- Seals a removable apron to the front of a tank that holds soap emulsion at 40 °C.
- Datum: machine's front left edge on the floor; x right, z up, in mm.
- The tank's upright front has a steel flange, x 165 to 915, z 850 to 962, with inner edges at x 201 and 879 and z 886.
- From z 967 the tank's 6 mm side walls slope back, 36° from upright. The apron folds with them and covers about 50 of the slope.
- Apron: 3 mm steel, held by M6 screws. Eleven are at z 862, from x 182.5 to 897.5 at 71.5 pitch; two more are on each end line, at z 906 and 950.
- The gap between apron and tank is 2.5 once tightened.
- The bath stands at z 960, and wire throws spray above it.
- The apron comes off whenever the cones behind it are changed.
- 40 a year, plus spares.

The bath stands only 7 mm below the fold, and spray goes higher, so the seal can't stop at the flange. I cut one U from 3 mm sheet and let its arms run on past the fold, about 51 mm up the side walls' edges. Cured rubber springs back after warming, so the U stays flat until it is fitted: it hangs on the apron's screws, and the apron's lip bends the arms back over the 36° fold as it goes on. The program draws them bent.

NBR stands both the emulsion and the oil in it. I choose a soft grade, 50 Shore A, because the thin apron bows slightly between screws 71.5 mm apart and the rubber has to follow.

In the 2.5 mm gap the sheet is squeezed by 0.5/3 = 17 %.

The lower band is 24 mm high with the screws on its middle line, which leaves 8.7 mm of rubber above and below each 6.6 mm hole. The arms are 30 mm wide. Both stay within the flange's edges; above it only the walls' 6 mm edges back the arms.

The part in CadQuery (millimetres):

```python
"""Apron gasket."""

import math
import cadquery as cq

CLEAR = {4: 4.5, 5: 5.5, 6: 6.6, 8: 9, 10: 11, 12: 13.5, 16: 17.5}  # clearance holes, ISO 273
TANK_X0 = 165
TANK_X1 = 915
TANK_Z0 = 850
TANK_Z1 = 1180
TANK_X = (TANK_X0 + TANK_X1) / 2
TANK_W = TANK_X1 - TANK_X0
KNEE_Y, MOUTH_Y, SLOPE = -345, -490, 54
FLANGE_T = 10
GASKET_T = 3
GASKET_SQUEEZE = 0.5
GASKET_SIDE = 30
GASKET_SILL = 24
APRON_T, APRON_LIP, GASKET_FITTED, APRON_SEAT_Y = 3, 52, GASKET_T - GASKET_SQUEEZE, MOUTH_Y - FLANGE_T
APRON_Y = APRON_SEAT_Y - GASKET_FITTED - APRON_T
APRON_SPAN, APRON_ROW, APRON_SCREW_Z, APRON_RISE = 715, 11, 862, 44
APRON_ROW_X = [TANK_X + APRON_SPAN * (k / (APRON_ROW - 1) - 0.5) for k in range(APRON_ROW)]
APRON_SCREWS = [(x, APRON_SCREW_Z) for x in APRON_ROW_X] + [(TANK_X + s * APRON_SPAN / 2, APRON_SCREW_Z + k * APRON_RISE) for s in (-1, 1) for k in (1, 2)]


def sin(degrees):
    return math.sin(math.radians(degrees))


def cos(degrees):
    return math.cos(math.radians(degrees))


def tan(degrees):
    return math.tan(math.radians(degrees))


def down_slope(knee, along, above=0):
    """A point of the tank's sloping front, as (y, z)."""
    return knee[0] - along * cos(SLOPE) - above * sin(SLOPE), knee[1] - along * sin(SLOPE) + above * cos(SLOPE)


def apron_line(off):
    """Lip, fold and foot of the apron as (y, z), so far off the tank's front edges."""
    fold = down_slope((KNEE_Y, TANK_Z1), (KNEE_Y - APRON_SEAT_Y + off - off * sin(SLOPE)) / cos(SLOPE), off)
    return [down_slope(fold, -APRON_LIP + (GASKET_FITTED + APRON_T - off) * tan(45 - SLOPE / 2)), fold, (APRON_SEAT_Y - off, TANK_Z0)]


near = apron_line(GASKET_T - GASKET_SQUEEZE / 2)
far = apron_line(-GASKET_SQUEEZE / 2)

window = (
    cq.Workplane("XZ")
    .center(TANK_X, (TANK_Z0 + GASKET_SILL + TANK_Z1) / 2)
    .rect(TANK_W - 2 * GASKET_SIDE, TANK_Z1 - TANK_Z0 - GASKET_SILL)
    .extrude(-APRON_Y)
    .edges("|Y")
    .fillet(8)
)
screws = cq.Workplane("XZ").pushPoints(APRON_SCREWS).circle(CLEAR[6] / 2).extrude(-APRON_Y)

gasket = (
    cq.Workplane("YZ", origin=(TANK_X0, 0, 0))
    .polyline(near + far[::-1])
    .close()
    .extrude(TANK_W)
    .edges(cq.selectors.NearestToPointSelector((TANK_X, *near[1])))
    .fillet(2 * GASKET_T)
    .edges(cq.selectors.NearestToPointSelector((TANK_X, *far[1])))
    .fillet(GASKET_T)
    .cut(window)
    .cut(screws)
)

result = gasket
```
